A square ram slides up and down through a box of steel plates. Design the plate that closes the box at the top and stops the ram when it comes down too far. One design must serve left and right-hand rams, which are mirror images. 40 a year.

Datum: the ram's axis; x to the sides, y to the rear.
- The box's side plates stand at x = ±96 and rise beside this piece. Its front and rear walls end under it, at y = -120 to -100 and 85 to 105. M8 screws come through the side plates at y = -85 and 78, 10 mm below this piece's top face.
- The ram is 120 mm square. Rails, 23 mm wide, reach y = -80 and x = 80 on one side. A rack reaches x = 87 on the other, between y = -49 and -20. Flags, 25 mm wide, reach y = 75.
- Two rubber buffers with M8 studs stand at x = ±73, y = 64. A hard stop is estimated at 25 kN on both together.
- A bellows frame with M4 threads at x = ±45, y = ±95 sits on top.

The hard stop decides this part. The plate rests on the front and rear walls, and the buffers stand 21 mm from the rear one, which takes 11 of each buffer's 12.5 kN.

The window follows the ram, its rails, rack and flags, and is symmetrical, so the same piece fits both hands. At the sides it leaves only 5 mm of metal. The other 1.4 kN, 118 mm from the front wall, puts 500 MPa into such a strip, 5 mm wide and 20 high, and S235 of this thickness yields at 225. The M8 screws through the side plates into its edges can't make that good: even if the rear pair carried the rear end in place of the wall, 350 MPa would remain. In S235, a hard stop would bend the plate for good. It is therefore made of S690QL, which at 20 mm thick yields at 690 MPa and leaves 190 MPa in hand. The strips remain the weak place and must be tested.

The buffers screw straight into the plate. The bellows' screws come from below with their heads sunk, as the rear pair lies over the wall; the bellows are therefore fitted on the bench first.

The plate is laser cut oversize, ground, then milled to fit between the sides, and nickel plated.

The part in FreeCAD (millimetres):

```python
"""Housing lid."""

import math

import FreeCAD as App
import Part
from FreeCAD import Vector

SIDES = (-1, 1)
UP = Vector(0, 0, 1)
DOWN = Vector(0, 0, -1)


def both(half, middle=0):
    return middle - half, middle + half


def grid(xs, ys, zs):
    """Every point with one of these x, y and z; each is a number or a tuple."""
    xs, ys, zs = (v if isinstance(v, tuple) else (v,) for v in (xs, ys, zs))
    return [Vector(x, y, z) for x in xs for y in ys for z in zs]


def shifted(points, way, by=1):
    return [p + way * by for p in points]


PITCH = {4: 0.7, 5: 0.8, 6: 1, 8: 1.25, 10: 1.5, 12: 1.75, 16: 2, 20: 2.5}
TAP_DRILL = {4: 3.3, 5: 4.2, 6: 5, 8: 6.8, 10: 8.5, 12: 10.2, 16: 14, 20: 17.5}
CLEAR = {4: 4.5, 5: 5.5, 6: 6.6, 8: 9, 10: 11, 12: 13.5, 16: 17.5, 20: 22}
COUNTERBORE = {4: 8, 6: 11, 8: 15, 10: 18, 12: 20, 16: 25}
FRAME_M = 4
GUIDE_25 = dict(wr=23, hr=22, waist=16.6, pitch=60, hole=7, head=11, sink=9, h=40, gap=5.5, w=48, body=48, flange=10, lc=84, lb=58, bx=35, by=35, m=6, deep=8)
RAM_SEAT = 58
BLOCK_GROOVE = 2
PLATE_T, HOUSING_W, HOUSING_TOP = 20, 2 * (RAM_SEAT + GUIDE_25["h"] - BLOCK_GROOVE), 272
BLOCK_SHIM_T = 2
FRONT_Y, REAR_Y = -RAM_SEAT - GUIDE_25["h"] - BLOCK_SHIM_T - PLATE_T, 105
WALL_SCREW_Z = (42, 197, 235)
LID_SCREW_Y = (-85, 78)
RAM_WINDOW = [(18, -86), (18, -66), (91, -66), (91, 18), (64, 18), (64, 50), (50, 64), (20, 64), (20, 79)]  # half of the way for ram, rails, rack and flags
RAM_BUFFERS = grid(both(73), 64, 0)
BOOT_HOLES = grid(both(45), both(95), 0)


def drilled(body, points, normal, d, depth):
    return body.cut([Part.makeCylinder(d / 2, depth, p, normal * -1) for p in points])


def tapped_blind(body, points, normal, m, depth):
    body = drilled(body, points, normal, m, depth)
    return drilled(body, points, normal, TAP_DRILL[m], depth + 3 * PITCH[m])


def counterbored(body, points, normal, m, depth, sink=None):
    body = drilled(body, points, normal, CLEAR[m], depth)
    return drilled(body, points, normal, COUNTERBORE[m], sink or m + 1)


def rounded_outline(corners, r):
    """Closed wire through the corners, each rounded with radius r."""
    arcs = []
    for i, p in enumerate(corners):
        back = (corners[i - 1] - p).normalize()
        ahead = (corners[(i + 1) % len(corners)] - p).normalize()
        half = back.getAngle(ahead) / 2
        reach = r / math.tan(half)
        middle = p + (back + ahead).normalize() * (r / math.sin(half) - r)
        arcs.append((p + back * reach, middle, p + ahead * reach))
    edges = []
    for i, (start, middle, end) in enumerate(arcs):
        edges.append(Part.Arc(start, middle, end).toShape())
        edges.append(Part.LineSegment(end, arcs[(i + 1) % len(arcs)][0]).toShape())
    return Part.Wire(edges)


def ram_window(z):
    corners = RAM_WINDOW + [(-x, y) for x, y in reversed(RAM_WINDOW)]
    outline = rounded_outline([Vector(x, y, z) for x, y in corners], 7)
    return Part.Face(outline).extrude(UP * PLATE_T)


def cheek_screws(x):
    """Where a cheek is screwed to the front wall, the rear wall and the lid."""
    return grid(x, FRONT_Y + PLATE_T / 2, WALL_SCREW_Z), grid(x, REAR_Y - PLATE_T / 2, WALL_SCREW_Z), grid(x, LID_SCREW_Y, HOUSING_TOP - PLATE_T / 2)


lid = Part.makeBox(HOUSING_W, REAR_Y - FRONT_Y, PLATE_T, Vector(-HOUSING_W / 2, FRONT_Y, -PLATE_T))
lid = lid.cut(ram_window(-PLATE_T))  # leaves strips 5 wide at the sides, which see 500 MPa in a hard stop: steel S690QL
lid = drilled(lid, RAM_BUFFERS, UP, 8, PLATE_T)
lid = counterbored(lid, shifted(BOOT_HOLES, DOWN, PLATE_T), DOWN, FRAME_M, PLATE_T, 2 * FRAME_M)
for edge in SIDES:
    lid = tapped_blind(lid, shifted(cheek_screws(edge * HOUSING_W / 2)[2], DOWN, HOUSING_TOP), Vector(edge, 0, 0), 8, 17)

result = lid
Part.show(result)
```
